Between a robot's last cast link and its turning tool flange there is an open gap, and this standing part closes it against dust. Distances run outward from the link's face, which has a 94 mm recess and four M3 threads on a 103 mm circle. Out of the recess stands a reducer case of 68 mm, to +2 mm; the screw heads round it, out to 89 mm diameter, end 5 mm below the face. The tool flange is 105 mm across and starts at 41 mm, with a sleeve of 60 mm running inward, on which a lip seal of 60 × 72 × 8 must rub. A 4 mm gauge pin, pushed through the flange at radius 48.5 and, seen from the flange, 25° clockwise from one of the M3 threads, has to find a hole here when the axis is at zero. Only seal friction loads it. Yearly need: 300.

Everything here is round and must be concentric with the sleeve, so I turn the ring from hollow bar, 6061-T6, and paint it on its outer steps only, with the gauge hole plugged: the pilot has 0.03 mm of play, less than a coat of paint takes up.

A pilot 94 mm across and 2 mm long centres it in the link. It ends 3 mm above the reducer's screw heads, and the 70 mm bore clears the case by 1 mm all round.

The outside has three steps. The first step, 114 mm across and 9 mm thick, takes the four M3 screws with sunk heads. The second is 92 mm across: its radius of 46 lets the gauge pin pass with 48.5 − 2 − 46 = 0.5 mm to spare and reach a reamed hole, 6 mm deep, in the first step. The third is 80 mm across and runs out to 39 mm, 2 mm short of the tool flange.

The seal sits in the outer end, in a 72 mm seat against a shoulder of 66 mm, with 4 mm of wall round it. There it can be changed once the flange is off.

CAD program (CadQuery, mm):

```python
"""Nose ring."""

import math
import cadquery as cq

CLEARANCE, COUNTERBORE = 3.4, 6.5  # M3
PILOT_PLAY = 0.03


def polar(radius, angle):
    return radius * math.cos(math.radians(angle)), radius * math.sin(math.radians(angle))


def pilot(d):
    """The radius of a pilot for a seat."""
    return (d - PILOT_PLAY) / 2


REDUCER_FLANGE = 92
SEAL_OUTSIDE, SEAL_WIDTH = 72, 8
NOSE_RING = ((57, 9), (46, 18), (40, 39))  # radius and depth of its steps
SCREW_COUNT, SCREW_PCD = 4, 103  # a bolt circle; it starts half a step from x
ZERO_6, ZERO_6_PIN = polar(48.5, 20), 4  # through the tool flange into the nose ring

(R1, Z1), (R2, Z2), (R3, NOSE_L) = NOSE_RING
PILOT_R = pilot(REDUCER_FLANGE + 2)
SEAL_R = SEAL_OUTSIDE / 2
SEAL_Z = NOSE_L - SEAL_WIDTH

outside = [
    (PILOT_R - 0.5, -2), (PILOT_R, -1.5), (PILOT_R, 0),
    (R1, 0), (R1, Z1 - 1), (R1 - 1, Z1),
    (R2, Z1), (R2, Z2 - 1), (R2 - 1, Z2),
    (R3, Z2), (R3, NOSE_L - 1), (R3 - 1, NOSE_L),
]
inside = [
    (35.5, -2), (35, -1.5), (35, SEAL_Z - 9),
    (33, SEAL_Z - 9), (33, SEAL_Z),
    (SEAL_R, SEAL_Z), (SEAL_R, NOSE_L - 0.5), (SEAL_R + 0.5, NOSE_L),
]

ring = (
    cq.Workplane("XZ")
    .polyline(outside + inside[::-1])
    .close()
    .revolve(360, (0, 0, 0), (0, 1, 0))
)

flange_top = cq.Workplane("XY", origin=(0, 0, Z1))
ring = (
    ring.copyWorkplane(flange_top)
    .polarArray(SCREW_PCD / 2, 180 / SCREW_COUNT, 360, SCREW_COUNT)
    .cboreHole(CLEARANCE, COUNTERBORE, 3.5)
)
ring = ring.copyWorkplane(flange_top).pushPoints([ZERO_6]).hole(ZERO_6_PIN, 6)

result = ring
```
